Datum: underside of the runner, below the tether; x aft, z up, mm.
- Lowest member of a submerged body. It joins two plastic legs and takes the ground when the body is set on deck.
- Fore leg laps it from x -520 to -480, aft leg from x 285 to 325. M8 bolts at x -500 and 305, z 20 and 60, come through the legs from port.
- A zinc block on the starboard side: two M6 screws at x -430 and -370, z 40.
- A beacon holder stands on the top edge: two M5 screws at x 127 and 189.
- Load: 56 kg set down hard, taken as three times its weight at mid-span.
- Weight down here helps the body to hang upright.
- Constant immersion in the sea.
- 30 per year.

A straight runner that should be heavy and tough calls for stock bar. I saw it from 316 flat, 80 x 8 mm and 845 mm long, and drill and tap it in a jig. There is nothing to bend or weld, and its 4.3 kg sit where ballast is wanted.

Set on edge, the bar is stiff against the deck. Three times 56 kg at the middle of the 765 mm between the legs gives 315 N m, or 37 MPa.

The M8 and M6 holes are tapped right through the 8 mm, so the legs' bolts and the zinc's screws need no nuts. The two M5 holes for the beacon holder go 11 mm down into the top edge. They leave only 1.5 mm of metal on each side, enough for a light instrument but not for a heavier one.

CAD program (CadQuery, mm):

```python
"""Skid bar."""

import cadquery as cq

COARSE = {5: 0.8}


def grid(xs, ys):
    return [(x, y) for x in xs for y in ys]


ANODE_SCREWS = (-30, 30)
SKID_X = (-480, 285)
SKID_H = 80
SKID_T = 8
LAP = 40
SKID_BOLTS = grid((SKID_X[0] - LAP / 2, SKID_X[1] + LAP / 2), (20, 60))
BEACON_X = 158
MOUNT_SCREWS = grid((-31, 31), [0])
SKID_ANODE_X = -400

front, back = SKID_X
side = cq.Workplane("XZ", origin=(0, -SKID_T / 2, 0))
bar = (
    cq.Workplane("XY", origin=(front - LAP, 0, 0))
    .box(back - front + 2 * LAP, SKID_T, SKID_H, centered=(False, True, False))
    # laps
    .copyWorkplane(side)
    .pushPoints(SKID_BOLTS)
    .hole(8)
    # anode
    .copyWorkplane(side)
    .pushPoints([(SKID_ANODE_X + x, SKID_H / 2) for x in ANODE_SCREWS])
    .hole(6)
)

# beacon: blind tapped holes, the pilot running on below the thread to a drill point
d, depth = 5, 11
pitch = COARSE[d]
pilot = round(d - pitch + 0.01, 1)
pilot_depth = depth + 2.5 * pitch
tip = pilot_depth + 0.3 * pilot
tool = (
    cq.Workplane("XZ")
    .polyline([
        (0, 0),
        (d / 2, 0),
        (d / 2, -depth),
        (pilot / 2, -depth),
        (pilot / 2, -pilot_depth),
        (0, -tip),
    ])
    .close()
    .revolve(360, (0, 0, 0), (0, 1, 0))
)
for x, y in MOUNT_SCREWS:
    bar = bar.cut(tool.translate((BEACON_X + x, y, SKID_H)))

result = bar
```
